The gripping end of a prosthetic finger is a soft piece that fits over a metal tongue. With the last joint's axis as datum, x forward and z toward the back of the hand, the tongue leaves a flat bridge 14.4 mm wide at x = 14 mm and z = -1.5 mm, and droops by 24°. It is 7 mm wide, 3.4 mm thick and 12.7 mm long with a rounded end. The pad meets a thumb on the palm side, grips with about 5 N and may be knocked with 49 N; it should end within 40 mm of the joint. It handles wet, greasy and rough things. Three go on each hand, so 300 a year.

The tip needs grip and padding, and has to stay on a short tongue. It is press-moulded in NBR, which stands grease and wear, and is bonded on.

The cavity is the tongue's own form, so the rubber bears on it all round and butts against the bridge at x = 14 mm. There it is 15 mm wide, slightly more than the bridge, so no metal edge stands out.

From there the body narrows and curls down to a round end at x = 34 mm. Its lowest point lies 14.7 mm under the joint axis, which turns the pad toward the thumb. Under the tongue the pad is about 3 mm thick at x = 23 mm, and beyond the tongue's end some 8 mm of solid rubber takes the knocks. Between 3 and 4 mm of rubber lies on each side.

CAD program (build123d, mm):

```python
"""Fingertip."""

import functools
import math
from build123d import *

CHEEK_IN = 7.3
HOOD_T = 1.2
CHEEK_OUT = CHEEK_IN + HOOD_T
CRANK_AT = (5.9, -1.9)
PIN_D, PIN_PEENED = 1.8, 2.3
DISTAL_HALF, CHEEK_R, BRIDGE, BRIDGE_HALF = 8.7, 3.4, (11.6, 14), 7.2
BRIDGE_UNDER, CHEEK_UNDER, FORK_R = -2.5, (7, -5.2), 1.5
TANG_W, TANG_H, TANG_L, TANG_DROOP, TANG_Z = 7, 3.4, 11, 24, -1.5
JOINT_HEAD_D, JOINT_HEAD_PROUD = 4.48, 0.35  # ISO 10642 M2
CRANK_SINK = PIN_PEENED + 2 * (DISTAL_HALF - CHEEK_OUT)
TIP = [(14, 7.5, -4.7, 1.9, -1.4, 4, 4), (17, 7.4, -6.1, 1, -2.4, 3.2, 3.4), (20, 7.1, -7.9, -0.2, -3.8, 2.6, 2.8),
       (23, 6.8, -10.2, -1.7, -5.5, 2.4, 2.5), (26, 6.4, -12.6, -3.4, -7.4, 2.3, 2.3), (29, 5.8, -14.3, -5.5, -9.5, 2.3, 2.2),
       (31.5, 4.8, -14.7, -7.6, -11.1, 2.2, 2.1), (33.2, 3.3, -14.4, -9.5, -12, 2, 2), (34.1, 1.3, -13.4, -11.3, -12.3, 2, 2)]
M2_CLEAR = 2.2
SUB = Mode.SUBTRACT


def sin(degrees):
    return math.sin(math.radians(degrees))


def cos(degrees):
    return math.cos(math.radians(degrees))


def tan(degrees):
    return math.tan(math.radians(degrees))


def polar(r, degrees):
    return r * cos(degrees), r * sin(degrees)


def touch(point, r, side):
    """Where a line from the point touches the circle of radius r about the origin."""
    return polar(r, math.degrees(math.atan2(point[1], point[0]) + side * math.acos(r / math.hypot(*point))))


def outline(*points):
    """A face with these corners, facing up."""
    turning = sum(a[0] * b[1] - a[1] * b[0] for a, b in zip(points, points[1:] + points[:1]))
    return Face(Wire.make_polygon(points if turning > 0 else points[::-1]))


def near(sketch, *points):
    """The corners of a sketch that lie nearest to these points."""
    return [sketch.vertices().sort_by_distance((*p, 0))[0] for p in points]


def turned(*profile):
    """A solid of revolution about z, from its (radius, z) corners."""
    with BuildPart() as part:
        with BuildSketch(Plane.XZ):
            add(outline(*profile))
        revolve(axis=Axis.Z)
    return part.part


def countersink(head, hole):
    """A 90 degree countersink under z = 0."""
    return turned((0, 0), (head / 2, 0), (hole / 2, (hole - head) / 2), (0, (hole - head) / 2))


def side_seat(at, y):
    """A place on a finger's side at (x, z), its z pointing outward."""
    return Pos(at[0], y, at[1]) * Rot(-math.copysign(90, y), 0, 0)


def oval(angle, fullness):
    r = (abs(cos(angle)) ** fullness + abs(sin(angle)) ** fullness) ** (-1 / fullness)
    return polar(r, angle)


def hoop(points):
    return Wire([Edge.make_spline(points, periodic=True, parameters=list(range(len(points) + 1)))])


def rubber_body(rows):
    """A smooth solid along x through the rows of a rubber skin."""
    hoops = []
    for x, half, bottom, top, mid, above, below in rows:
        ring = [oval(a, above if sin(a) > 0 else below) for a in range(-80, 280, 15)]
        hoops.append(hoop([Vector(x, half * u, mid + v * (top - mid if v > 0 else mid - bottom)) for u, v in ring]))
    return Solid.make_loft(hoops)


def tang_point(along, up):
    x, z = polar(along, -TANG_DROOP)
    return BRIDGE[1] + x + up * sin(TANG_DROOP), TANG_Z + z + up * cos(TANG_DROOP)


def distal_side():
    """The distal link from the side: cheek, bridge and drooping tang."""
    half = TANG_H / 2
    slant, back = half * tan(TANG_DROOP), tang_point(-2, half)
    with BuildSketch() as sketch:
        with BuildLine():
            Polyline(touch(CHEEK_UNDER, CHEEK_R, -1), CHEEK_UNDER, (BRIDGE[0], BRIDGE_UNDER), tang_point(slant, -half), tang_point(TANG_L, -half))
            ThreePointArc(tang_point(TANG_L, -half), tang_point(TANG_L + half, 0), tang_point(TANG_L, half))
            Polyline(tang_point(TANG_L, half), back, touch(back, CHEEK_R, 1))
            ThreePointArc(touch(back, CHEEK_R, 1), (-CHEEK_R, 0), touch(CHEEK_UNDER, CHEEK_R, -1))
        make_face()
        fillet(near(sketch, CHEEK_UNDER, (BRIDGE[0], BRIDGE_UNDER), tang_point(slant, -half), back), 4.5)
    return sketch.sketch


def distal_plan():
    """The distal link from the back: fork and tang."""
    side = [(-6, DISTAL_HALF), (BRIDGE[0] - 1, DISTAL_HALF), (BRIDGE[1], BRIDGE_HALF), (BRIDGE[1], TANG_W / 2), (32, TANG_W / 2)]
    with BuildSketch() as sketch:
        add(outline(*side, *[(x, -y) for x, y in side[::-1]]))
        fillet(near(sketch, (BRIDGE[1], TANG_W / 2), (BRIDGE[1], -TANG_W / 2)), FORK_R)
    return sketch.sketch


def distal_gap():
    with BuildSketch() as sketch:
        with Locations((BRIDGE[0] - 10, 0)):
            RectangleRounded(20, 2 * CHEEK_IN, FORK_R)
    return sketch.sketch


@functools.cache
def make_distal_link():
    with BuildPart() as part:
        extrude(Plane.XZ * distal_side(), 10, both=True)
        extrude(distal_plan() - distal_gap(), 12, both=True, mode=Mode.INTERSECT)
        with BuildSketch(Plane.XZ):
            Circle(M2_CLEAR / 2)
            with Locations(CRANK_AT):
                Circle(PIN_D / 2)
        extrude(amount=10, both=True, mode=SUB)
        with Locations(*[side_seat((0, 0), s * (DISTAL_HALF + JOINT_HEAD_PROUD)) for s in (-1, 1)]):
            add(countersink(JOINT_HEAD_D, M2_CLEAR), mode=SUB)
        with Locations(*[side_seat(CRANK_AT, s * DISTAL_HALF) for s in (-1, 1)]):
            add(countersink(CRANK_SINK, PIN_D), mode=SUB)
    return part.part


rows = TIP

with BuildPart() as part:
    add(rubber_body(rows))
    add(make_distal_link(), mode=SUB)

result = part.part
```
